I need the upper side member of the ROV's tool skid, 24 a year. Measure from its fore end; the skid is 1,350 mm long.

Everything that meets it is 50 mm square aluminium tube. Cross tubes butt against its inboard side at 25, 145, 425, 835, 1,130 and 1,325 mm, level with it. Posts stand on it at 25 and 1,325. Blocks sit under it at 320, 730 and 1,130, and a sloping ramp meets its underside over the last 78 mm at each end. The blocks and ramps have no other opening at the end that meets the rail. An M10 anode bolt crosses it sideways at 585, at mid-height, in a welded bush 17.9 mm across and 50 long.

When the vehicle hangs from the crane, about 1.1 kN is spread along the rail between the posts. It works in sea water at 600 m, 6 MPa, and no air may stay trapped.

The neighbours are all 50 mm square, so a 50 × 50 × 4 box gives flush faces to weld to. It is stock, sawn square to 1,350 mm and drilled in a jig.

Bending between the posts is 1,100 N × 1.3 m / 8 = 179 N m. At the drain holes near the middle the modulus is about 8.8 cm³, so the stress is 20 MPa, low even for metal softened by welding.

Depth decides the openings. Sealed, the flat walls would see about 330 MPa, so the tube must flood, and its open ends alone see to that. The tubes that end against its top and underside would still trap air or water, so holes of 8 mm go through top and bottom at 25, 320, 730, 1,130 and 1,325 mm. The lower ones open into ramps and blocks, so that their air leaves through the rail, and the end ones above open into the posts. Two more pairs go through the sides at 80 and 1,270, clear of the cross tubes. An 18 mm hole at 585 takes the anode's bush, at mid-height where bending stress is least.

CAD program (CadQuery, mm):

```python
"""Skid rail."""

import cadquery as cq

SIDES = (-1, 1)
LENGTH = 1350
TUBE = 50
WALL = 4
BOW_X, STERN_X = TUBE / 2, LENGTH - TUBE / 2
ANODE_X, ANODE_BOLTS = 570, [(-20, 25), (15, 25), (15, 125)]
BLOCK_X = (320, 730, 1130)
DRAIN = 8
WELD_BUSH_D = {8: 18, 10: 18, 12: 22}  # by the bolt that passes through a tube


def drains(*places):
    """Through both walls: the sea comes in below while the air leaves above, and runs out again on deck."""
    return cq.Workplane("XY").pushPoints([(x, 0) for x in places]).circle(DRAIN / 2).extrude(TUBE, both=True)


def vents(*places):
    return cq.Workplane("XZ").pushPoints([(x, 0) for x in places]).circle(DRAIN / 2).extrude(TUBE, both=True)


def pair(middle, pitch):
    return [middle + s * pitch / 2 for s in SIDES]


tube = (
    cq.Workplane("XY")
    .box(LENGTH, TUBE, TUBE, centered=(False, True, True))
    .edges("|X")
    .fillet(WALL)
)
bore = cq.Workplane("YZ").rect(TUBE - 2 * WALL, TUBE - 2 * WALL).extrude(LENGTH)
weld_bush = (
    cq.Workplane("XZ")
    .center(ANODE_X + ANODE_BOLTS[2][0], 0)
    .circle(WELD_BUSH_D[10] / 2)
    .extrude(TUBE, both=True)
)

result = (
    tube.cut(bore)
    .cut(weld_bush)
    .cut(drains(BOW_X, *BLOCK_X, STERN_X))
    .cut(vents(*pair(LENGTH / 2, 1190)))
)
```
